A drone's 440 g battery pack slides into its bay with a little play and must not rattle or shift in flight. Three soft stops take up that play, two above the pack's top and one at its side, each on a flat seat 10 mm wide that lies 2.8 mm from the pack. When the motors cut at full speed the top two share 7 N, the side one is rubbed at every battery change, and 450 are needed a year.

The gap is fixed at 2.8 mm, so the pad must be thicker than that and soft. Foam 4 mm thick is squeezed by 1.2 mm, or 30%. That keeps it pressing on the pack even if the pack is a little small.

A 10 mm disc fills the width of its seat. Its area is 78.5 mm², so 3.5 N makes 0.045 MPa. That would crush a soft cushion foam nearly flat and let the pack shift, so the sheet must be a firmer closed-cell neoprene sponge, one that takes 0.06 to 0.09 MPa to squeeze by a quarter. Each top pad then presses with at least 4.7 N, more than its 3.5 N share, and the pack stays down on its floor. A round shape can be stuck on in any position, and has no corners for a passing pack to lift.

The sheet comes with adhesive on it, and a steel-rule die cuts the discs. The same disc serves all three places, so a crew needs to carry only one kind of spare.

CAD program (CadQuery, mm):

```python
"""Battery pad."""

import cadquery as cq

PAD_D = 10
PAD_T = 4

result = cq.Workplane("XY").circle(PAD_D / 2).extrude(PAD_T)
```
